Between a motor and the reducer that rolls a robot's forearm, something must close the reducer's grease room and keep the two in line. Measure z from the floor of the pocket in the housing's wall towards the reducer, in mm.
1. The wall has a round pocket, 62 across and 3 deep, with the motor's 8 mm shaft through its middle.
2. The reducer's seat must stand at z = 4, so that the shaft ends where it should.
3. The reducer's case is 62 across, with a recess 48 across; an O-ring lies in it from z = 5.8. The turning wave generator starts at z = 7.
4. Six M3 screws pass from wall to case on a 56 circle, first at 30°; a 3 mm dowel does so at 60°.
5. Grease passes at radius 27.5, at 0° and 180°, through M6 threads in the wall.
6. A shaft seal 8 × 15 × 3 has to be held.
7. The case passes on 26 N m at peak. Yearly need: 800.

I make it a turned disc of 6061. It has two centring diameters that must agree: 61.96 mm in the wall's pocket and 47.96 mm in the case's recess. Lathe work from bar holds them together at low cost.

The disc is 4 mm thick, as the shaft's length demands. The boss rises another 1.8 mm, which backs the O-ring and stays 1.2 mm short of the wave generator. The seal goes in from the motor's side, 3 mm deep, against a lip with an 11 mm hole.

Torque passes by friction under the screws: 26 / (6 × 0.028) = 155 N at each. Greasy faces grip at a coefficient of about 0.1, so each screw must clamp with 1550 N. An M3 of class 8.8, tightened to 1.2 N m, gives about 2000 N, which is enough. The dowel only sets the angle, so its hole is 3.1 mm. Two 3 mm holes let the grease through. They lie outside the O-ring, and the wall's M6 threads reach radius 30.5 where the disc's flat back ends at 30.48, so between dry faces grease would creep out round the rim. I therefore have the disc put in with a thin film of anaerobic flange sealant on its back, its rim and the seat round the boss, kept out of the holes and off the shaft seal. The faces are degreased first, and the sealant cures before grease is pumped in. The sum above counts on no bond from it. The aluminium is left bare.

The model, in CadQuery:

```python
"""Roll adapter. Here z = 0 is the reducer's seat, which is z = 4 in the brief; Z points towards the reducer in both."""

import cadquery as cq

LEAD = 0.5  # lead-in chamfer on bores and spigots
PLAY = 0.04  # comes off a spigot's diameter
CLEARANCE = {3: 3.4, 4: 4.5, 5: 5.5, 6: 6.6, 8: 9}
GREASE_WAY = 3
SIZE_17 = {"recess": 48, "flange": (62, 18), "circle": 56, "pin": (56, 60), "port": (27.5, 0)}
RECESS_PILOT = 1.8
SEAL_8 = (8, 15, 3)
ROLL_ADAPTER = 4
DOWEL_HOLE = 3.1

flange = (
    cq.Workplane("XY")
    .circle((SIZE_17["flange"][0] - PLAY) / 2)
    .extrude(-ROLL_ADAPTER)
    .faces(">Z")
    .chamfer(0.3)
)
spigot = (
    cq.Workplane("XY")
    .circle((SIZE_17["recess"] - PLAY) / 2)
    .extrude(RECESS_PILOT)
    .faces(">Z")
    .chamfer(0.3)
)

adapter = (
    flange.union(spigot)
    .faces("<Z")
    .workplane(origin=(0, 0, 0))
    .cboreHole(SEAL_8[1] - 4, SEAL_8[1], SEAL_8[2])
    .faces("<Z")
    .chamfer(LEAD)
)

screw_holes = (
    cq.Workplane("XY")
    .polarArray(SIZE_17["circle"] / 2, 30, 360, 6)
    .circle(CLEARANCE[3] / 2)
    .extrude(-ROLL_ADAPTER)
)
# Where a dowel clocks a reducer's case.
pin_hole = (
    cq.Workplane("XY")
    .polarArray(SIZE_17["pin"][0] / 2, SIZE_17["pin"][1], 360, 1)
    .circle(DOWEL_HOLE / 2)
    .extrude(-ROLL_ADAPTER)
)
# flange sealant closes both joints round them
grease_ways = (
    cq.Workplane("XY")
    .polarArray(SIZE_17["port"][0], 0, 360, 2)
    .circle(GREASE_WAY / 2)
    .extrude(-ROLL_ADAPTER)
)

result = adapter.cut(screw_holes).cut(pin_hole).cut(grease_ways)
```
